Inside a robot's head one frame must hold the depth camera and the dome, and nod with them. We build 100 heads a year.

Use the nodding axis as datum: x along it, y forward, z up, in mm. The frame is carried by the back of the nodding actuator, at x = -23: a 16 pilot 2 proud and four M3 threads on a 36 circle. The actuator's case is 64 in diameter and runs from there to x = 23.

The camera, 90 × 25 × 25 and 75 g, hangs with its top at z = 36 and its middle at y = 52. It has two M3 threads in its top at x = ±22.5 and must see forward unobstructed. The dome stands on three 9 mm posts that end at z = 41, at (-14, -26), (14, -26) and (0, 30); they take screws from below.

The actuator peaks at 20 N m. The frame is visible from below.

The camera's aim depends on the angle between the actuator's seat and the deck, so both are milled from one block of 6061-T6. Loads are light and do not call for a stronger alloy. It is painted black because it shows under the dome. The 16 mm bore and the actuator's seat round it are masked: paint would keep the pilot out, and would settle under the screws' load.

The side plate is 6 mm thick, with a 24 mm radius round the axis that leaves room for the M3 heads on their 36 mm circle. It widens upward into the deck.

The deck is 5 mm thick, from z = 36 to 41, so the camera hangs on one face and the dome stands on the other. It clears the actuator's case by 4 mm. It is 58 mm wide and ends at y = 62, 2.5 mm behind the camera's front face, so it stays out of the view.

The dome's screws come from below, so the dome goes on before the actuator.

CAD program (OpenSCAD, mm):

```openscad
// Head frame. From the neck's pitch axis: a side plate on the actuator's back, and a deck for dome and camera.

$fn = 96;

clear_m3 = 3.4;  // ISO 273, medium
lead_in = 0.5;   // chamfer at the mouth of each seat

servo_shoulder = 47;  // the face that seats on the link
servo_mount_pcd = 36;
servo_mount_count = 4;
servo_pilot = 16;

under = 36;  // head deck
top = 41;
dome_screws = [[-14, -26], [14, -26], [0, 30]];
camera_y = 52;
camera_pitch = 45;
servo_face = 24;
wrist_t = 6;

seat = servo_face - servo_shoulder;
plate_r = 24;    // round the pitch axis
plate_y = 34;    // half width at the deck
fillet_r = 5.5;  // between plate and deck
fillet_at = [33, under - fillet_r];
eps = 0.01;

function arc(c, r, from, to, steps = 48) =
    [for (i = [0:steps]) let (a = from + (to - from) * i / steps) c + r * [cos(a), sin(a)]];

// Side plate in y, z; its peak lies inside the deck
module plate_outline() {
    left = atan2(-under, plate_y) - acos(-plate_r / norm([plate_y, under]));
    right = atan2(fillet_at[1], fillet_at[0]) - acos((plate_r + fillet_r) / norm(fillet_at));
    polygon(concat(
        arc([0, 0], plate_r, left, right),
        arc(fillet_at, fillet_r, 180 + right, 90),
        [[0, top - 1], [-plate_y, under]]
    ));
}

module deck_outline() {
    hull() {
        translate([seat - wrist_t, -34]) square(1);
        translate([29 - 8, -34 + 8]) circle(8);
        translate([29 - 6, 62 - 6]) circle(6);
        translate([seat - wrist_t + 6, 62 - 6]) circle(6);
    }
}

// Pilot bore and screw holes for a drive's housing; z points into the link
module seat_holes(thick) {
    translate([0, 0, -eps]) {
        cylinder(d = servo_pilot, h = thick + 2 * eps);
        cylinder(r1 = servo_pilot / 2 + lead_in + eps, r2 = servo_pilot / 2, h = lead_in + eps);
        for (k = [0:servo_mount_count - 1])
            rotate((k + 0.5) * 360 / servo_mount_count)
                translate([servo_mount_pcd / 2, 0])
                    cylinder(d = clear_m3, h = thick + 2 * eps);
    }
}

difference() {
    union() {
        translate([seat - wrist_t, 0, 0])
            rotate([90, 0, 90])
                linear_extrude(wrist_t) plate_outline();
        translate([0, 0, under])
            linear_extrude(top - under) deck_outline();
    }
    translate([seat, 0, 0]) rotate([0, -90, 0]) seat_holes(wrist_t);
    for (p = concat(dome_screws, [for (side = [-1, 1]) [side * camera_pitch / 2, camera_y]]))
        translate([p[0], p[1], under - eps])
            cylinder(d = clear_m3, h = top - under + 2 * eps);
}
```
